Hot water at 276 bar and 82 °C enters this body from above and leaves through a spinning shaft below. Heights are from the top of the 4 mm steel plate that it hangs under.

- Plate: 36.5 mm hole, with a 4.5 mm wide notch out to radius 23.25. A steel ring, 36.5 x 52 x 3 mm, lies on top.
- Feed: an R 3/8 stud from above.
- Bearing: 35 mm outside, from −44 to −28.1, pushed down with 1,390 N. A plate beneath holds it, with three 4.5 mm holes at radius 22.
- The shaft's 28 mm slinger turns at −27 to −25. Seepage must get out there.
- Seal stem: head 14 mm across with 11.8 mm flats, from −23 to −18; 7.95 mm shank up to −10. It slides up 1 mm and must not turn. Its 7.4 mm spring seats at −3.

The hose tilts the body with 15.5 N m. 100 a year.

Nearly every surface is round and on one axis, so I turn it, then mill the details. Brass C360 cuts well and doesn't rust.

A 52 mm shoulder bears under the plate, and an M36 x 1.5 neck takes a thin nut above the steel ring, so the joint clamps steel against the tilt. A 4 mm pin in the plate's notch stops rotation, and two flats 46 mm apart take a spanner.

From below, a 34.99 mm seat grips the bearing while cold. From 20 to 82 °C the brass outgrows the bearing's stainless ring by 35 × 62 × (20.5 − 10.3) × 10⁻⁶ = 0.022 mm, which leaves it 0.012 mm loose; the water's 1,390 N then holds it still on the plate beneath. A 31 mm chamber above it clears the slinger. Two 4 mm weep holes leave it with their sills 1 mm below the bearing's top, so water drains before it pools there.

A 20 x 12 mm pocket, 4 mm deep, holds the stem's flats. Its shank slides in an 8 mm bore.

The taper port is cut in the 26 mm top. There 276 bar makes 27.6 × (13² + 8.3²) / (13² − 8.3²) = 66 MPa, well within the brass.

The model, in build123d:

```python
"""Head housing."""

import math
from build123d import *

UP = (Align.CENTER, Align.CENTER, Align.MIN)
DOWN = (Align.CENTER, Align.CENTER, Align.MAX)
EDGE = 0.4  # lead-in on turned ends and bores
M4 = (4, 0.7)
R14, R38 = (13.16, 1.337), (16.66, 1.337)  # ISO 7-1 taper pipe threads R and Rc 1/4 and 3/8: they tighten on their flanks over PTFE tape, and the hexagons stand off
PIPE_TAPER = 1 / 16
PORT_DEEP, PORT_DRILL, PORT_CHAMFER = 11, {R14: 10.5, R38: 14}, 0.4  # such a port and the standard R stud in it are drawn and listed as a cylinder, with the cone's major diameter at the port's far end
M36 = (36, 1.5)
CENTRE_PLATE_T = 4
HEAD_SHOULDER = -CENTRE_PLATE_T
HEAD_D, HEAD_L, HEAD_NECK_L, HEAD_TOP_D, HEAD_TOP = 52, 44, 10, 26, 13
HEAD_AF = 46
HEAD_FLATS_L = 15
HEAD_SCREW_R = 22
HEAD_SCREW_DEEP = 9
HEAD_PIN_R = 21
HEAD_PIN_HOLE = 3.98
HEAD_PIN_DEEP = 7
CHAMBER_D, CHAMBER_Z, KEY_POCKET, STEM_BORE, STEM_LEAD_IN, SPRING_SEAT_Z, WATERWAY = 31, -21, (20, 12, 4), 8, 9.2, -3, 5
BEARING_3202, SEAT_PRESS = (15, 35, 15.9, 20.2), 0.01  # bore, outside, width, over the inner ring; seat K7, shaft k5. The water's thrust of 1390 N is 0.2 of its static rating
BEARING_TOP = BEARING_3202[2] - HEAD_L
WEEP_D, WEEP_Z = 4, BEARING_TOP + 1  # two holes, whose sills lie 1 below the bearing's face
SPRING_SEAT_D = 7.7


def stepped(z, *steps, bore=False, edge=EDGE):
    """(diameter, z) points of a turned outline that starts at z and runs through steps (diameter, z of its end), with its corners broken."""
    way, points = -1 if bore else 1, []
    for k, (d, end) in enumerate(steps):
        opens = k == 0 or way * (d - steps[k - 1][0]) > 2 * edge
        closes = k == len(steps) - 1 or way * (d - steps[k + 1][0]) > 2 * edge
        points += [(d - way * 2 * edge, z), (d, z + edge)] if opens else [(d, z)]
        points += [(d, end - edge), (d - way * 2 * edge, end)] if closes else [(d, end)]
        z = end
    return points


def section(outside, inside=None):
    """Half the section of a round piece about z, between two lists of (diameter, z)."""
    inside = inside or [(0, outside[0][1]), (0, outside[-1][1])]
    with BuildSketch(Plane.XZ) as half:
        with BuildLine():
            Polyline(*[(d / 2, z) for d, z in outside + inside[::-1]], close=True)
        make_face()
    return half.sketch


def polar(r, degrees):
    return (r * math.cos(math.radians(degrees)), r * math.sin(math.radians(degrees)))


def groove(inner, outer, z, width):
    return section([(outer, z), (outer, z + width)], [(inner, z), (inner, z + width)])


RELIEF = 2.65  # width of a thread's run-out groove


def port_d(thread, deep):
    """The major diameter of a taper port, deep under its mouth."""
    return thread[0] - deep * PIPE_TAPER


def small_end(thread):
    """Diameter and pitch of the cone that a taper port and its stud share, at the port's far end."""
    return round(port_d(thread, PORT_DEEP), 2), thread[1]


def pipe_port(thread, mouth, floor):
    """From its mouth to its floor: the chamfer, the thread, and the drilled hole that the tool runs out in."""
    wide, small, hole = thread[0] + 2 * PORT_CHAMFER, small_end(thread)[0], PORT_DRILL[thread]
    points = [(wide, 0), (small, (wide - small) / 2), (small, PORT_DEEP), (hole, PORT_DEEP + 1), (hole, abs(floor - mouth))]
    return [(d, mouth + math.copysign(deep, floor - mouth)) for d, deep in points]


HEAD_OUTSIDE = stepped(-HEAD_L, (HEAD_D, HEAD_SHOULDER), (M36[0], HEAD_NECK_L), (HEAD_TOP_D, HEAD_TOP), edge=1)
HEAD_PORT_FLOOR, POCKET_FLOOR = HEAD_TOP - PORT_DEEP - 3, CHAMBER_Z + KEY_POCKET[2]
HEAD_INSIDE = [*stepped(-HEAD_L, (BEARING_3202[1] - SEAT_PRESS, BEARING_TOP), (CHAMBER_D, CHAMBER_Z), bore=True)[:-2], (CHAMBER_D, CHAMBER_Z), (STEM_LEAD_IN, CHAMBER_Z), (STEM_LEAD_IN, POCKET_FLOOR),
               (STEM_BORE, POCKET_FLOOR + (STEM_LEAD_IN - STEM_BORE) / 2), (STEM_BORE, SPRING_SEAT_Z - 1), (SPRING_SEAT_D, SPRING_SEAT_Z - 1),
               (SPRING_SEAT_D, SPRING_SEAT_Z), (WATERWAY, SPRING_SEAT_Z), (WATERWAY, HEAD_PORT_FLOOR), *pipe_port(R38, HEAD_TOP, HEAD_PORT_FLOOR)[::-1]]
HEAD_SCREWS = [polar(HEAD_SCREW_R, 30 + 120 * k) for k in range(3)]


def relief_d(thread):
    return round(thread[0] - 1.6 * thread[1], 1)


def relief(thread, z, width=RELIEF):
    """The run-out groove of an outside thread, from z up."""
    return groove(relief_d(thread), thread[0] + 0.5, z, width)


def outside_flats(d, across, z):
    """What the cutter takes off a round of diameter d to leave two flats."""
    with BuildSketch(Plane.XY.offset(z)) as chips:
        Circle(d)
        Rectangle(d + 1, across, mode=Mode.SUBTRACT)
    return chips.sketch


with BuildPart() as housing:
    revolve(section(HEAD_OUTSIDE, HEAD_INSIDE), Axis.Z)
    revolve(relief(M36, HEAD_SHOULDER), Axis.Z, mode=Mode.SUBTRACT)
    with BuildSketch(Plane.XY.offset(CHAMBER_Z)):  # keeps the seal stem from turning
        SlotOverall(*KEY_POCKET[:2])
    extrude(amount=KEY_POCKET[2], mode=Mode.SUBTRACT)
    with Locations(*[(x, y, -HEAD_L) for x, y in HEAD_SCREWS]):
        Cylinder(M4[0] / 2, HEAD_SCREW_DEEP + 2, align=UP, mode=Mode.SUBTRACT)
    with Locations((0, 0, WEEP_Z)):
        Cylinder(WEEP_D / 2, HEAD_D + 1, rotation=(0, 90, 0), mode=Mode.SUBTRACT)
    extrude(outside_flats(HEAD_D, HEAD_AF, HEAD_SHOULDER), -HEAD_FLATS_L, mode=Mode.SUBTRACT)  # for a second spanner
    with Locations((HEAD_PIN_R, 0, HEAD_SHOULDER)):
        Cylinder(HEAD_PIN_HOLE / 2, HEAD_PIN_DEEP, align=DOWN, mode=Mode.SUBTRACT)

result = housing.part
```
